- Spindle of a 17-bit encoder: joins a code disc to a motor's shaft and must come off again for repair.
- Datum: the hub's mouth; z rearward.
- Shaft tail: 1:10 taper, 8.0 at the mouth, ending at z = 7.7, with an M3 thread in its end.
- Two bearings, bore 12, from 0.5 to 12.5, bonded on.
- Code disc: bore 16.3, 1 thick, front face at 14.5; centred on its running tracks before bonding.
- Ring magnet: 16 x 12 x 1, rear face at 16.6.
- A circuit board begins at 17.3, with a 9 mm hole on the axis for tools.
- 3000 rpm, up to about 90 °C.
- 12,000 a year.

All faces are round and share one axis, so the hub is turned from bar. Taper, journal and shoulder are cut in one chucking, so the bearings run true to the shaft. Stainless 303 cuts cleanly and needs no coating on the fits.

The journal is 11.97, which leaves a film for the bond. Behind it a 25 mm flange carries the disc. The disc's centre is only 16, so it has 0.3 of play for centring. A 12 mm nose places the magnet.

A 2 mm web at 8.5 takes the M3 screw's pull. It stands 0.8 behind the shaft's tail, so the screw tightens the taper and never bottoms.

Each side of the taper slopes by 0.05, less than the friction of steel on steel, so it stays stuck when the screw is slackened. The pocket therefore has an M8 thread: a screw in it presses on the slackened M3's head and pushes the hub off.

CAD program (FreeCAD, mm):

```python
"""Encoder hub. The encoder's spindle; one screw draws it onto the shaft's taper."""

import FreeCAD as App
import Part
from FreeCAD import Vector

LEAD_IN = 0.5
EDGE_BREAK = 0.3
FRAME_FRONT, FRAME_LENGTH = -15, 86
FRAME_REAR = FRAME_FRONT - FRAME_LENGTH
COVER_SPIGOT_L = 5
TAPER_D = 8
TAPER = 1 / 10
COVER_SEAT = 5
ANCHOR_BOSS_H = 2.5
BACK_FACE = COVER_SEAT + COVER_SPIGOT_L
ENCODER_SEAT = BACK_FACE + ANCHOR_BOSS_H
M3_HOLE = 3.4
SPRING_T = 0.4
CARRIER_AT = FRAME_REAR - ENCODER_SEAT - SPRING_T
CARRIER_H = 15.7
CARRIER_BOSS_L = 9.8
SPINDLE_BEARING = (12, 21, 5)
SPINDLE_FLANGE = (23, 1.1)
SPINDLE_PLAY = 0.03
BOARD_AT = CARRIER_AT - CARRIER_H
SENSOR = (4.4, 5, 1.2)
DISC_GAP = 0.6
DISC_T = 1
DISC_AT = BOARD_AT + SENSOR[2] + DISC_GAP + DISC_T
HUB_AT = CARRIER_AT + SPINDLE_FLANGE[1] + LEAD_IN
HUB_SHOULDER_D, HUB_FLANGE, HUB_BODY_D, HUB_NOSE_D, HUB_L = 14.4, (25, 1.5), 16, 12, 16.6
HUB_WEB, HUB_POCKET_D, JACK_THREAD = (8.5, 10.5), 6.8, (8, 4)  # an M8 screw in the pocket jacks the hub off its taper
COUNT_MAGNET_T = 1


def half_section(corners):
    """The section of a round feature, as corners (radius, z), to be revolved about Z."""
    points = [Vector(radius, 0, z) for radius, z in corners]
    return Part.Face(Part.makePolygon(points + points[:1]))


def taper_radius(station):
    return (TAPER_D + TAPER * (station - HUB_AT)) / 2


REAR_SPINDLE_BEARING = CARRIER_AT - CARRIER_BOSS_L - SPINDLE_FLANGE[1]
JOURNAL_R, JOURNAL_L, DISC_SEAT, MAGNET_SEAT = (SPINDLE_BEARING[0] - SPINDLE_PLAY) / 2, HUB_AT - REAR_SPINDLE_BEARING, HUB_AT - DISC_AT, HUB_L - COUNT_MAGNET_T
HUB_FRONT = [(JOURNAL_R - EDGE_BREAK, 0), (JOURNAL_R, EDGE_BREAK), (JOURNAL_R, JOURNAL_L), (HUB_SHOULDER_D / 2, JOURNAL_L),
             (HUB_SHOULDER_D / 2, DISC_SEAT - HUB_FLANGE[1]), (HUB_FLANGE[0] / 2, DISC_SEAT - HUB_FLANGE[1])]
HUB_BACK = [(HUB_FLANGE[0] / 2, DISC_SEAT), (HUB_BODY_D / 2, DISC_SEAT), (HUB_BODY_D / 2, MAGNET_SEAT - EDGE_BREAK), (HUB_BODY_D / 2 - EDGE_BREAK, MAGNET_SEAT),
            (HUB_NOSE_D / 2, MAGNET_SEAT), (HUB_NOSE_D / 2, HUB_L - EDGE_BREAK), (HUB_NOSE_D / 2 - EDGE_BREAK, HUB_L)]
HUB_TAPER = [(TAPER_D / 2 + EDGE_BREAK, 0), (taper_radius(HUB_AT - EDGE_BREAK), EDGE_BREAK), (taper_radius(HUB_AT - HUB_WEB[0]), HUB_WEB[0])]

hub = half_section([*HUB_FRONT, *HUB_BACK, (0, HUB_L), (0, HUB_WEB[0]), *HUB_TAPER[::-1]]).revolve(Vector(0, 0, 0), Vector(0, 0, 1), 360)
hub = hub.cut(Part.makeCylinder(M3_HOLE / 2, HUB_L))
hub = hub.cut(Part.makeCylinder(HUB_POCKET_D / 2, HUB_L - HUB_WEB[1], Vector(0, 0, HUB_WEB[1])))
hub = hub.cut(Part.makeCylinder(JACK_THREAD[0] / 2, JACK_THREAD[1], Vector(0, 0, HUB_L - JACK_THREAD[1])))

result = hub.removeSplitter()
Part.show(result)
```
